- Drives the right side of a 37 g toy airplane from behind the wing. It turns clockwise seen from behind and pushes forwards.
- Motor, ahead of it: 31,000 rpm, 0.7 mN·m rated, 1.2 peak. The shaft is 1.0 mm across and stands 5 mm out of the motor's face.
- Thrust wanted: about 0.15 N standing still and 0.09 N at 8 m/s.
- Room: the body's side is 40 mm from the shaft's axis. The wing's trailing edge lies 2.5 ahead of the motor's face.
- Children's fingers, grass and hard ground will meet it while it turns.
- It must be replaceable without tools or small parts.
- Yearly need: 100,000.

Fingers and grass rule out a stiff, sharp blade. I mould it in polypropylene, which bends, and keep the edges 0.5 mm thick.

A diameter of 47 mm stays 16 clear of the body. With 24 mm of pitch the blade advances 12 m/s at 31,000 rpm, so it still pushes at 8. Near the hub that pitch would stand the blade too steeply, so I hold it to 32 degrees. Each blade weighs about 0.08 g and tugs with 11 N at speed; on 2.6 mm² beside the hub that is 4 MPa.

The hub is 3.6 across and 7 long, and simply presses on. Its bore is 0.96 for the 1.0 shaft and grips about 4 mm. Peak torque needs about 1 MPa of pressure at a friction of 0.2, and thrust pushes the hub further on. The price is 4% of stretch in the plastic, so the bore must be held between 0.92 and 0.98 and gauged. Long-term grip is still to be tested.

The model, in CadQuery:

```python
"""Propeller right. Its origin is the middle of the hub, 4 mm behind the motor's face; +z is forward."""

import math
import cadquery as cq

DRAFT = 1
SHAFT_D, SHAFT_OUT, SHAFT_GRIP = 1, 5, 0.04
PROP_D, PROP_PITCH, HUB_D, HUB_LONG, HUB_GAP = 47, 24, 3.6, 7, 0.5
BLADE = [(1, 2.4, 1.3), (3, 2.8, 1.2), (6, 3.8, 1.1), (10, 5.4, 1), (14, 6.5, 0.9), (17.5, 6.8, 0.85), (20.5, 6, 0.8), (22.3, 4.4, 0.75), (23.2, 2.6, 0.7), (PROP_D / 2, 1.2, 0.7)]  # radius, width, thickness
BLADE_EDGE, BLADE_STEEPEST = 0.5, 32


def tan(degrees):
    return math.tan(math.radians(degrees))


def curve(points):
    """A spline with evenly numbered points, so that the sections of a loft match."""
    return cq.Edge.makeSpline([cq.Vector(*p) for p in points], parameters=list(range(len(points))))


def line(start, end):
    return cq.Edge.makeLine(cq.Vector(*start), cq.Vector(*end))


def blade_slope(r):
    return min(PROP_PITCH / (2 * math.pi * r), tan(BLADE_STEEPEST))


def blade_section(r, wide, thick, hand, way):
    """A cambered section, sheared to the pitch; the shaft is z, the thrust +z."""
    at = lambda u, lift: (way * r, way * hand * u * wide / 2, u * wide / 2 * blade_slope(r) + lift)
    back = [at(u, BLADE_EDGE / 2 + (thick - BLADE_EDGE + 0.1) * (1 - u * u)) for u in (-1, -0.5, 0, 0.5, 1)]
    face = [at(u, -BLADE_EDGE / 2 + 0.1 * (1 - u * u)) for u in (1, 0.5, 0, -0.5, -1)]
    return cq.Wire.assembleEdges([curve(back), line(back[-1], face[0]), curve(face), line(face[-1], back[0])])


hand = 1

prop = cq.Workplane("XY").circle(HUB_D / 2).extrude(HUB_LONG / 2, both=True, taper=DRAFT)
for way in (-1, 1):
    blade = cq.Solid.makeLoft([blade_section(*row, hand, way) for row in BLADE])
    prop = prop.union(cq.Workplane(obj=blade))

result = (
    prop.faces(">Z")
    .workplane(origin=(0, 0, HUB_LONG / 2))
    .cskHole(SHAFT_D - SHAFT_GRIP, SHAFT_D + 0.6, 90, depth=SHAFT_OUT - HUB_GAP + 0.2)
)
```
